- Clamps a spring-disc pack to one flange of a shaft coupling and carries its side load into that flange.
- Measured from under the head, the grip is 42 mm: 13.5 mm, then the 15 mm pack, then 13.5 mm.
- The flange it locates in has a 13 mm H7 hole and may be either the first 13.5 mm or the last. One bolt must suit both.
- The hole under the head has a 0.7 mm chamfer, whether in the flange or in the loose collar that fills the first 13.5 mm when the bolt locates in the last.
- Nut: 1/2-20 UNF locknut, 11.4 mm high, tightened oiled to 136 N m for about 65 kN.
- Side load at peak: 36.7 kN.
- The head sits in a 30 mm hole, 13.5 mm below a hub face. It may move 5 mm toward that face if a pack breaks, and must not touch.
- 6,400 a year, outdoors under a guard.

The last flange position sets the shank. It is ground to 12.98 mm for 37.5 mm, so 9 mm of it enters a flange that begins at 28.5 mm. A 1 mm cone leads it in, and the 12.7 mm thread passes the 13 mm hole freely.

The thread has 15.5 mm at full form and starts 1.5 mm inside the grip, so the nut can't run out of thread before it clamps. At 56 mm long, the bolt stands 2.6 mm beyond the nut, which fully engages its locking top.

The head is 8.2 mm high, which leaves 5.3 mm below the hub face. A 0.6 mm radius joins it to the shank, where preload gives about 490 MPa and the side load 277 MPa in shear.

Cold heading and thread rolling suit the quantity and leave unbroken grain under the head. The 42CrMo4 is hardened to grade 8, the shank is ground afterwards for its fit, and the bolt is blackened.

CAD program (CadQuery, mm):

```python
"""Disc bolt."""

from math import cos, radians, tan
import cadquery as cq

EDGE = 0.5
FIT_D = 13  # H7, for the bolt's shank; its thread passes freely
BOLT_D, BOLT_PITCH = 12.7, 25.4 / 20
BOLT_L = 56
SHANK_D, SHANK_L = FIT_D - 0.02, 37.5
SHANK_CONE = 1  # leads the shank into its holes
THREAD_L = 15.5  # full thread; it reaches into the grip and runs out before the cone
PITCH_D = BOLT_D - 0.65 * BOLT_PITCH - 0.05  # class 2A
NECK_R = 0.6
POINT = 1.2
HEX_AF, HEAD_H, HEAD_TOP_D = 19.05, 8.2, 18


def hexagon_blank(across_flats, height, top_d, cone=30):
    """Half section of the round blank of a head or nut: relieved below, coned down from a flat top."""
    r = across_flats / 2 / cos(radians(30)) + EDGE
    return [(across_flats / 2 - 0.1, 0), (r, EDGE), (r, height - (r - top_d / 2) * tan(radians(cone))), (top_d / 2, height), (0, height)]


def hexagon(across_flats, height, top_d, cone=30):
    blank = (
        cq.Workplane("XZ")
        .polyline([(0, 0), *hexagon_blank(across_flats, height, top_d, cone)])
        .close()
        .revolve(360, (0, 0, 0), (0, 1, 0))
    )
    prism = cq.Workplane("XY").polygon(6, across_flats / cos(radians(30))).extrude(height)
    return blank.intersect(prism)


head = hexagon(HEX_AF, HEAD_H, HEAD_TOP_D)
shank = (
    cq.Workplane("XZ")
    .polyline([
        (0, 0),
        (SHANK_D / 2, 0),
        (SHANK_D / 2, -SHANK_L),
        (PITCH_D / 2, -SHANK_L - SHANK_CONE),
        (PITCH_D / 2, -BOLT_L + THREAD_L),
        (BOLT_D / 2, -BOLT_L + THREAD_L),
        (BOLT_D / 2, -BOLT_L + POINT),
        (BOLT_D / 2 - POINT, -BOLT_L),
        (0, -BOLT_L),
    ])
    .close()
    .revolve(360, (0, 0, 0), (0, 1, 0))
)
neck = cq.selectors.BoxSelector(
    (-SHANK_D / 2 - 0.5, -SHANK_D / 2 - 0.5, -0.1),
    (SHANK_D / 2 + 0.5, SHANK_D / 2 + 0.5, 0.1),
    boundingbox=True,
)
bolt = head.union(shank).edges(neck).fillet(NECK_R)

result = bolt
```
